A robot arm's angle is read by a ring-shaped circuit board round a turning magnet. Your part fixes that board to the gearmotor's flat plastic cover and centres it within 0.2 mm. Four a year.

Datum: the cover's face is z = 0, with the output axis at the origin. The cover's rim is 61 mm across and can be gripped down to z = -1.5, except where the housing's neck fills the area x > -17, y < -3. The neck's face is level with the cover's. The board is 1 mm thick, 55 mm across, with a 31.6 mm bore and a tail out to x = 38 between y = -19 and -7, its corners rounded 2.5.

The magnet is 30 mm across and reaches down to z = 0.5. Its mid-plane is at z = 3.5, and the chips' sensing plane, 0.5 above the board, must lie there. Allow 0.1 mm for each glue line. A 55 mm drum turns above, with its rim at z = 3.8. Indoors, no load to speak of.

Height and centring decide this part. From the magnet's mid-plane at 3.5 I take off 0.5 for the chips, 1 for the board and 0.2 for two glue lines. That leaves a floor of 1.8 mm.

It is milled from PVC sheet, which insulates the board and glues well. The pocket is 1 mm deep and follows the board with 0.1 mm all round, tail included, so the board can't turn. The top ends at 2.8, or 2.9 on its glue, about level with the board and 0.9 mm below the drum. The board's own top, at 3.0, clears the drum by 0.8 mm.

A skirt 1.3 mm deep reaches round the cover's rim. Its bore of 61.2 leaves 0.1 mm a side; with the pocket's 0.1 that is the centring allowed. But the skirt is open over 119° at the neck, so away from the neck the holder can shift 0.1 / cos 60° = 0.2 mm, and the board 0.3, which is 0.1 too much. The holder must therefore be pressed toward the neck until its glue sets: the skirt's closed side then meets the rim after 0.1 mm, and the board stays within 0.2. The skirt stops 0.3 mm short of the housing's neck at both ends, and so also sets the holder's angle. The middle is open at 31.6, like the board, so the magnet turns with 0.8 mm of clearance.

CAD program (FreeCAD, mm):

```python
"""Sensor holder. Glued flat on the gear cover, z = 0, with its skirt round the cover's rim; the board is glued in its pocket"""

import math

import FreeCAD as App
import Part
from FreeCAD import Vector

EDGE = 0.3  # lead-in and edge break
COVER_D = 61
NECK_TOP = -3
TUNNEL_OUTLINE = ((13, -50), (17, -39), (17, -20))
BOARD_T, BOARD_R, BOARD_BORE, TAIL_X, TAIL_Y, TAIL_R = 1, 27.5, 31.6, 38, (-19, -7), 2.5
HOLDER_FLOOR, HOLDER_WALL, HOLDER_R, SKIRT_H = 1.8, 1.5, 3.5, 1.3
HOLDER_PLAY, SKIRT_GAP = 0.2, 0.3  # round the cover's rim and the board's; at the skirt's ends, which the housing's neck clocks
SKIRT_BORE, HOLDER_TOP = COVER_D + HOLDER_PLAY, HOLDER_FLOOR + BOARD_T
SKIRT_ENDS = (-TUNNEL_OUTLINE[-1][0] - SKIRT_GAP, NECK_TOP + SKIRT_GAP)

Z = Vector(0, 0, 1)


def disc_with_tail(radius, grown, corner):
    """A disc with the board's tail, which is wider by grown all round."""
    low, high = TAIL_Y[0] - grown, TAIL_Y[1] + grown
    end = TAIL_X + grown
    # centres of the fillets between disc and tail, and their directions from the disc's centre
    reach = radius + corner
    low_x = math.sqrt(reach**2 - (low - corner) ** 2)
    high_x = math.sqrt(reach**2 - (high + corner) ** 2)
    low_angle = math.degrees(math.atan2(low - corner, low_x))
    high_angle = math.degrees(math.atan2(high + corner, high_x))
    return Part.Face(Part.Wire([
        Part.makeCircle(radius, Vector(0, 0, 0), Z, high_angle, 360 + low_angle),
        Part.makeCircle(corner, Vector(low_x, low - corner, 0), Z, 90, 180 + low_angle),
        Part.makeLine(Vector(low_x, low, 0), Vector(end - corner, low, 0)),
        Part.makeCircle(corner, Vector(end - corner, low + corner, 0), Z, 270, 360),
        Part.makeLine(Vector(end, low + corner, 0), Vector(end, high - corner, 0)),
        Part.makeCircle(corner, Vector(end - corner, high - corner, 0), Z, 0, 90),
        Part.makeLine(Vector(end - corner, high, 0), Vector(high_x, high, 0)),
        Part.makeCircle(corner, Vector(high_x, high + corner, 0), Z, 180 + high_angle, 270),
    ]))


def pocket_outline():
    return disc_with_tail(BOARD_R + HOLDER_PLAY / 2, HOLDER_PLAY / 2, TAIL_R + HOLDER_PLAY / 2)


def holder_outline():
    return disc_with_tail(SKIRT_BORE / 2 + HOLDER_WALL, HOLDER_PLAY / 2 + HOLDER_WALL, HOLDER_R)


holder = holder_outline().translated(Vector(0, 0, -SKIRT_H)).extrude(Vector(0, 0, SKIRT_H + HOLDER_TOP))

# skirt, open where the housing's neck passes
skirt_bore = Part.Face(Part.makePolygon([
    Vector(0, 0, -SKIRT_H),
    Vector(0, 0, 0),
    Vector(0, -SKIRT_BORE / 2, 0),
    Vector(0, -SKIRT_BORE / 2, -SKIRT_H + EDGE),
    Vector(0, -SKIRT_BORE / 2 - EDGE, -SKIRT_H),
    Vector(0, 0, -SKIRT_H),
])).revolve(Vector(0, 0, 0), Z, 360)
opening = Part.makeBox(2 * COVER_D, COVER_D, SKIRT_H, Vector(SKIRT_ENDS[0], SKIRT_ENDS[1] - COVER_D, -SKIRT_H))
holder = holder.cut(skirt_bore).cut(opening).removeSplitter()

pocket = pocket_outline().translated(Vector(0, 0, HOLDER_FLOOR)).extrude(Vector(0, 0, BOARD_T))
holder = holder.cut(pocket)
top = max(holder.Faces, key=lambda f: f.CenterOfMass.z)
rim = [w for w in top.Wires if not w.isSame(top.OuterWire)][0]
holder = holder.makeChamfer(EDGE, rim.Edges)

holder = holder.cut(Part.makeCylinder(BOARD_BORE / 2, SKIRT_H + HOLDER_TOP, Vector(0, 0, -SKIRT_H)))

result = holder
Part.show(result)
```
